This is the base for the pusher that moves cans through a filling station. It lies on the frame and holds a guide rail, an air cylinder and the cover's brackets. Datum: the frame's middle (x), the cover's centreline (y).

- Frame members, 40 mm wide, cross below at x = −845, −645, −320, 20, 345 and 845. M8 screws come up at −845, −320, 345 and 845, y = −118 and 90.
- Rail: 21 M5 screws at 60 mm pitch, centred on x = −287, y = −38.
- Cylinder: M6 screws at x = −735 and 161, y = 24 and 60; thrust 750 N.
- Brackets: M6 screws from below at x = −875, −260, 420, 480 and 805, y = 84 and 104.
- Two 45 mm cable passages at x = −790 and 235, y = 42.
- Room inside the cover: x ±1038, y ±141.
- The pusher weighs about 150 N.
- 40 a year; damp air.

Everything bolts to one flat face, so a single plate carries rail and cylinder at one level. Sideways only their screws place them: the play in the rail's 6 mm holes and the cylinder's 6.6 mm holes can put the two 670 × (1.0 / 1200 + 0.6 / 896) = 1 mm out of parallel over the 670 mm stroke. So the rail is screwed down first, and the cylinder's screws are tightened only after the pusher has run freely to both ends. It measures 2070 x 276 x 8 mm, which leaves 3 mm to the cover all round.

Aluminium 6061-T6 weighs 12 kg at this size, where steel would weigh about 36 kg. The outline and the holes are laser cut, the threads are tapped and the plate is anodised.

The 8 mm comes from the threads: an M8 frame screw gets one full diameter of engagement. Rail, cylinder and frame screws all thread straight into the plate, so no nuts are needed underneath. Only the bracket screws pass through.

Under the rail the frame members are at most 340 mm apart. There 150 N bends the plate by 150 × 340³ / (48 × 69,000 × 11,776) = 0.15 mm, before the steel rail stiffens it. The plate is not machined flat, which a slow pusher on one rail can accept.

CAD program (FreeCAD, mm):

```python
"""Drive bed."""

import FreeCAD as App
import Part
from FreeCAD import Vector

CLEAR = {3: 3.4, 4: 4.5, 5: 5.5, 6: 6.6, 8: 9, 10: 11}
CAN_PITCH = 660
FRAME_X = 150
WIRE_WAY_D = 45
RAIL_PITCH = 60
RAIL_HOLES = 21
COVER_BRACKET_XS = (-725, -110, 955, 570, 630)
COVER_FOOT_YS = (312, 332)
BED, BED_Y, BED_BOLT_XS, BED_BOLT_YS = (2070, 276, 8), 228, (-695, -170, 495, 995), (110, 318)
BED_WAY_XS = (-640, 385)
RAKE_X = -472
RAKE_RAIL_Y = 190
FINGER_GAP = 10
RAKE_STROKE = CAN_PITCH + FINGER_GAP
RAKE_MID = RAKE_X + RAKE_STROKE / 2
RODLESS_Y = 270
RODLESS_HOLES = (448, 18)
UP = Vector(0, 0, 1)
DOWN = Vector(0, 0, -1)


def both(half, middle=0):
    return (middle - half, middle + half)


def row(count, pitch, middle=0):
    return tuple(middle + (k - (count - 1) / 2) * pitch for k in range(count))


def grid(xs, ys, zs):
    """Every point with one of these x, y and z; each is a number or several."""
    xs, ys, zs = (v if isinstance(v, (tuple, list)) else (v,) for v in (xs, ys, zs))
    return [Vector(x, y, z) for x in xs for y in ys for z in zs]


def drill(spots, way, d, depth):
    """Holes into a face that looks that way."""
    return [Part.makeCylinder(d / 2, depth, spot, way * -1) for spot in spots]


def plate(w, h, t, r):
    box = Part.makeBox(w, h, t, Vector(-w / 2, -h / 2, -t))
    return box.makeFillet(r, [e for e in box.Edges if e.BoundBox.ZLength > t / 2])


BED_RAIL_BOLTS = grid(row(RAIL_HOLES, RAIL_PITCH, RAKE_MID - FRAME_X), RAKE_RAIL_Y - BED_Y, 0)
BED_CYLINDER_BOLTS = grid(both(RODLESS_HOLES[0], RAKE_MID - FRAME_X), both(RODLESS_HOLES[1], RODLESS_Y - BED_Y), 0)
BED_BOLTS = grid([x - FRAME_X for x in BED_BOLT_XS], [y - BED_Y for y in BED_BOLT_YS], 0)
BED_BRACKET_BOLTS = grid([x - FRAME_X for x in COVER_BRACKET_XS], [y - BED_Y for y in COVER_FOOT_YS], -BED[2])

t = BED[2]
holes = drill(BED_RAIL_BOLTS, UP, 5, t)
holes += drill(BED_CYLINDER_BOLTS, UP, 6, t)
holes += drill(BED_BOLTS, UP, 8, t)
holes += drill(BED_BRACKET_BOLTS, DOWN, CLEAR[6], t)
holes += drill(grid([x - FRAME_X for x in BED_WAY_XS], RODLESS_Y - BED_Y, 0), UP, WIRE_WAY_D, t)
bed = plate(*BED, 5).cut(holes)

result = bed
Part.show(result)
```
